- Covers the tubing recess in an instrument's front; swings by hand from 0 to 100°.
- Datum: the hinge axis, x to the right, y backward; z from the bench.
- Hinge: two 4 mm pins, 28 long, start at z 11.3 and 122 and run inward through lugs that face the door at z 15.5 and 119.
- Shut, it rests on a ledge at y 3.5. Its face continues a front of R 1690 with its crown at x -123.4, y -11.
- Recess side wall at x -137.3, with a 4 mm catch hole at y 0.5, z 76.9.
- Recess floor at z 11.2, with its front edge at y -4; the shut door stays above it.
- A name film, 120.5 by 11 and 0.25 thick, is glued into the face from x -132.9, z 19.
- Open, four steel fingers, 9 wide, at z 42.7, 54.7, 66.7 and 78.6, can stop it at x -12.4, y 1.1.
- Load: 50 N on the free edge when open.
- Some users lead tubing out past the free edge.
- Volume: 600 a year for five years.

The open door is a lever: 50 N at 136 mm against a stop at 12.4 mm makes 550 N. So the shape follows that load. A tail, 3.2 mm thick, reaches 12 mm behind the hinge axis to meet the fingers. Nine ribs run along the inside, and eight of them rise into the tail as gussets. They are spaced so that the fingers pass between them.

All this moulds in one piece of ABS V0 with a 2.2 mm front skin, open at the back. The pin holes are long and run across the mould, so they are drilled and reamed to 3.95 in a jig; the pins press in.

A nub on the free edge clicks into the catch hole. The wall behind it is thinned to 1.2 mm so that it springs. Below it a thin panel can be broken out for tubing.

The weak spot is a push on the top or bottom corner, which twists the door. With eight ribs I would expect the tail's top rib to yield at about 40 N on the top corner, short of the 50 N asked. So the door has a ninth rib, 1.7 mm thick and rising into the tail like the others, at z 90, where no finger passes. If the tail's ribs share the push as a group of bolts would, the top one's part falls from 0.71 to 0.53 of it, and the limit rises to 40 x 0.71 / 0.53 = 54 N. For a push on the bottom corner, the lowest rib's part is 0.563, which allows 40 x 0.707 / 0.563 = 50 N. That leaves no margin, so the first moulded door should be pushed there with 50 N; if the lowest rib yields, it can be cut thicker in the mould.

The model, in build123d:

```python
"""Door. Shut, about its pivot."""

from math import radians, sqrt, tan
from build123d import *

UP = (0, 0, 1)
DOWN = (0, 0, -1)
WIDTH = 260
TOP = 124
FRONT = 50                                  # depth of the instrument's front moulding, from its crown
DRAFT = 0.6                                 # of all mouldings, in degrees
FILM_RECESS = 0.4
BOW_R = 1690                                # the front falls back 5 mm to each side
GROOVE_X, EDGE_R = 115, 0.6
SILL_Y = 7
DOOR_BACK = 14.5
PIVOT = (123.4, 11)
LUG_Z = (15.5, 119)                         # faces of the two lugs toward the door
DOOR_FREE, DOOR_STEP, DOOR_END = -136.2, -7.3, 6.3   # from the pivot: free edge, step at the lugs, hinge end
DOOR_Z, DOOR_WALL, HINGE_WALL, CATCH_WALL = (11.6, 123.6), 2, 3.5, 1.2
NUB_Z, NUB_R, NUB_H, CATCH_Z = 77, 2.5, 1.6, (69, 93)   # the nub reaches 0.5 into its hole, on a wall that springs
HINGE_PIN = (4, 28)
HINGE_PIN_Z = (11.3, TOP - 2)
DOOR_HOLE = 3.95
DOOR_RIBS, DOOR_RIB, DOOR_RIB_END = 8, 1.7, -110     # the outer ones also hold the pins' inner ends
RIB_PITCH = (HINGE_PIN_Z[1] - HINGE_PIN_Z[0] - 27) / (DOOR_RIBS - 1)
RIB_Z = [sum(HINGE_PIN_Z) / 2 + (k - (DOOR_RIBS - 1) / 2) * RIB_PITCH for k in range(DOOR_RIBS)]
TAIL_L, TAIL_T, TAIL_Z = 12, 3.2, (RIB_Z[0] - 1.5, RIB_Z[-2] + 1.5)   # the door's tail, from the pivot
GUSSET = (-90, (-14, 9))                    # where the ribs begin to rise toward the tail, and their knee
TWIST_RIB_Z = 90                            # a ninth rib, above the stop's fingers, for a push on the top corner
NAME_STRIP = (-9.5, 111, 19, 30)
STANDING = (Align.CENTER, Align.CENTER, Align.MIN)
CUT, KEEP = Mode.SUBTRACT, Mode.INTERSECT


def at_x(x):
    return Plane.YZ.offset(x)


def at_y(y):
    """Sketch plane with x and z as its axes; it faces the front."""
    return Plane.XZ.offset(-y)


def on(point, way):
    return Location(Plane(origin=point, z_dir=way))


def span(u0, u1, v0, v1, r=0, mode=Mode.ADD):
    """A rectangle between its four edges."""
    with Locations(((u0 + u1) / 2, (v0 + v1) / 2)):
        if r:
            RectangleRounded(abs(u1 - u0), abs(v1 - v0), r, mode=mode)
        else:
            Rectangle(abs(u1 - u0), abs(v1 - v0), mode=mode)


def block(x0, x1, y0, y1, z0, z1, mode=Mode.ADD):
    with Locations(((x0 + x1) / 2, (y0 + y1) / 2, (z0 + z1) / 2)):
        Box(abs(x1 - x0), abs(y1 - y0), abs(z1 - z0), mode=mode)


def rounds(points, way, d, length, mode=Mode.ADD):
    with Locations(*[on(p, way) for p in points]):
        Cylinder(d / 2, length, align=STANDING, mode=mode)


def holes(points, way, d, depth):
    rounds(points, way, d, depth, CUT)


def drafted(plane, u0, u1, v0, v1, length, taper=DRAFT, r=0):
    """A block on the plane that narrows along its length, or with a negative taper widens."""
    shrink = abs(length) * tan(radians(taper))
    with BuildPart() as part:
        for offset_by, less in ((0, 0), (length, shrink)):
            with BuildSketch(plane.offset(offset_by)):
                span(u0 + less, u1 - less, v0 + less, v1 - less, r and r - less)
        loft(ruled=True)
    return part.part


def bow_y(x, depth=0):
    return BOW_R - sqrt((BOW_R - depth) ** 2 - x * x)


def bowed(depth=0, origin=(0, 0)):
    """All that lies more than depth behind the bowed front."""
    reach = WIDTH / 2 + 10
    with BuildPart() as part:
        with BuildSketch():
            with BuildLine():
                arc = ThreePointArc(*[(x - origin[0], bow_y(x, depth) - origin[1]) for x in (-reach, 0, reach)])
                Polyline(arc @ 1, (reach - origin[0], 2 * FRONT), (-reach - origin[0], 2 * FRONT), arc @ 0)
            make_face()
        extrude(amount=TOP + 10)
    return part.part


def front_layer(field, depth, origin=(0, 0), margin=0):
    """What lies in front of that depth within a field of the bowed front: a groove or a recess for a film."""
    x0, x1, z0, z1 = field
    with BuildPart() as part:
        block(x0 - margin - origin[0], x1 + margin - origin[0], -2 - origin[1], 10 - origin[1], z0 - margin, z1 + margin)
        add(bowed(depth, origin), mode=CUT)
    return part.part


def door_hollow():
    back, z0, z1, w = DOOR_BACK - PIVOT[1], DOOR_Z[0] + 1.4, DOOR_Z[1], DOOR_WALL
    with BuildPart() as part:
        add(drafted(at_y(back), DOOR_FREE + w, DOOR_STEP - w, z0 + w, z1 - w, DOOR_BACK))
        add(drafted(at_y(back), DOOR_STEP - 2 * w, DOOR_END - TAIL_T, LUG_Z[0] + 0.2 + HINGE_WALL, LUG_Z[1] - 0.3 - HINGE_WALL, DOOR_BACK))
        add(drafted(at_y(back), DOOR_FREE + CATCH_WALL, DOOR_FREE + 2 * w, *CATCH_Z, DOOR_BACK))
        add(bowed(w + 0.2, PIVOT), mode=KEEP)
    return part.part


def door_relief():
    """The step that passes over the recess floor."""
    return drafted(at_y(SILL_Y - 1 - PIVOT[1]), DOOR_FREE - 5, DOOR_STEP + 2, 5, DOOR_Z[0] + 1.4, -9, -DRAFT)


def door_ribs():
    """They carry a push on the open door to its tail and pins, and run on into the tail as gussets"""
    back, end = DOOR_BACK - PIVOT[1], DOOR_END - 1
    with BuildPart() as part:
        for z in (*RIB_Z, TWIST_RIB_Z):
            length = PIVOT[1] + TAIL_L if z < TAIL_Z[1] else DOOR_BACK
            add(drafted(at_y(-PIVOT[1]), DOOR_RIB_END, end, z - DOOR_RIB / 2, z + DOOR_RIB / 2, -length))
        with BuildSketch():
            Polygon((DOOR_FREE, back), (GUSSET[0], back), GUSSET[1], (end, TAIL_L - 0.2), (end, 2 * TAIL_L), (DOOR_FREE, 2 * TAIL_L), align=None)
        extrude(amount=TOP, mode=CUT)
        add(drafted(at_y(-PIVOT[1]), DOOR_RIB_END, DOOR_STEP - 1, LUG_Z[1] - 2.3, LUG_Z[1] - 0.3, -DOOR_BACK))   # continues the upper hinge wall
        add(bowed(1, PIVOT), mode=KEEP)
    return part.solids()


def door_moulding():
    back, low, high = DOOR_BACK - PIVOT[1], LUG_Z[0] + 0.2, LUG_Z[1] - 0.3
    with BuildPart() as part:
        add(drafted(at_y(back), DOOR_FREE, DOOR_STEP, *DOOR_Z, DOOR_BACK + 1))
        add(drafted(at_y(back), DOOR_STEP - 2, DOOR_END, low, high, DOOR_BACK + 1))
        add(bowed(0, PIVOT), mode=KEEP)
        fillet(part.faces().sort_by(Axis.Y)[0].edges(), EDGE_R)
        add(door_hollow(), mode=CUT)
        add(drafted(at_y(back), DOOR_END - TAIL_T, DOOR_END, *TAIL_Z, back - TAIL_L))   # tail
        add(door_ribs())
        add(door_relief(), mode=CUT)
        add(front_layer((GROOVE_X - 0.9, GROOVE_X, 0, TOP + 5), 0.6, PIVOT), mode=CUT)
        add(front_layer(NAME_STRIP, FILM_RECESS, PIVOT, 0.3), mode=CUT)
        # free edge: knock-out panel for tubing, and the catch nub
        block(DOOR_FREE - 1, DOOR_FREE + 0.8, 2.5 - PIVOT[1], back, 22.5, 68, CUT)
        with BuildPart():
            with Locations((DOOR_FREE + NUB_R - NUB_H, 0, NUB_Z)):
                Sphere(NUB_R)
            split(bisect_by=at_x(DOOR_FREE + 1), keep=Keep.BOTTOM)
    return part.part


DOOR_HOLES = [((0, 0, z), way, DOOR_HOLE, HINGE_PIN[1] - 2) for z, way in ((LUG_Z[1] - 0.3, DOWN), (LUG_Z[0] + 0.2, UP))]

with BuildPart() as part:
    add(door_moulding())
    for mouth, way, d, depth in DOOR_HOLES:
        holes([mouth], way, d, depth)

result = part.part
```
